Design the joint between the front leg of a weight bench and the crossbar that carries its front feet, 20,000 a year. The crossbar is a 45 x 45 mm steel tube with 10 mm corner radii, level and straight for 130 mm each side of the bench's middle, with sleeves for horizontal M8 bolts at half its height, 53 mm each side of the middle; the leg, an 80 mm wide and 40 mm deep tube, comes down on it from behind at 39 degrees and stays joined to this part when the crossbar is taken off. It passes 2,000 N downward, and must also hold when 1,275 N acts 110 mm to one side of the middle; both neighbours are painted.

Downward load should go straight into the crossbar and not through the bolts, so the part is a channel that sits over the tube. It is stamped and folded from 4 mm S235 strip and welded to the leg.

Inside it is 46 mm wide, 0.5 mm of play on each side for the paint, with the tube's own 10 mm radius in its corners. The sides reach 13 mm below the tube's middle. That leaves 8.5 mm of steel under each 9 mm bolt hole, and 8 mm, two thicknesses, between the hole and the bend.

At 140 mm long it extends 12.5 mm past the holes. The off-centre load comes to 1,275 x 110 / 106 = 1,320 N at a bolt, or about 20 MPa in bearing on the two sides, so mild steel is enough. The lower corners are rounded by 4 mm.

CAD program (FreeCAD, mm):

```python
"""Saddle."""

import FreeCAD as App
import Part
from FreeCAD import Vector

STABILIZER = (45, 45, 10)
PLATE, BEND_R = 4, 4
GAP = 0.5
M8_HOLE = 9
SADDLE_L, SADDLE_LEG, SADDLE_W, SADDLE_BOLT_Y = 140, 13, STABILIZER[1] + 2 * GAP, 53


def cross_holes(piece, d, *points):
    """Holes along y through the piece that is being built."""
    holes = [Part.makeCylinder(d / 2, 200, Vector(x, -100, z), Vector(0, 1, 0)) for x, z in points]
    return piece.cut(holes)


def rounded_block(half, top, leg, r, length):
    """A block from leg up to top, its two long upper edges rounded."""
    block = Part.makeBox(length, 2 * half, top - leg, Vector(-length / 2, -half, leg))
    edges = [
        e for e in block.Edges
        if abs(e.CenterOfMass.x) < 1e-4 and abs(e.CenterOfMass.z - top) < 1e-4
    ]
    return block.makeFillet(r, edges)


def channel(half, top, leg, r, length):
    """A folded U: inside half wide, its web's inside at top, its legs down to leg."""
    outside = rounded_block(half + PLATE, top + PLATE, leg, r + PLATE, length)
    inside = rounded_block(half, top, leg, r, length)
    return outside.cut(inside)


part = channel(SADDLE_W / 2, STABILIZER[0] / 2, -SADDLE_LEG, STABILIZER[2], SADDLE_L)
leg_corners = [
    e for e in part.Edges
    if abs(abs(e.CenterOfMass.x) - SADDLE_L / 2) < 1e-4 and abs(e.CenterOfMass.z + SADDLE_LEG) < 1e-4
]
part = part.makeFillet(BEND_R, leg_corners)
part = cross_holes(part, M8_HOLE, (-SADDLE_BOLT_Y, 0), (SADDLE_BOLT_Y, 0))

result = part
Part.show(result)
```
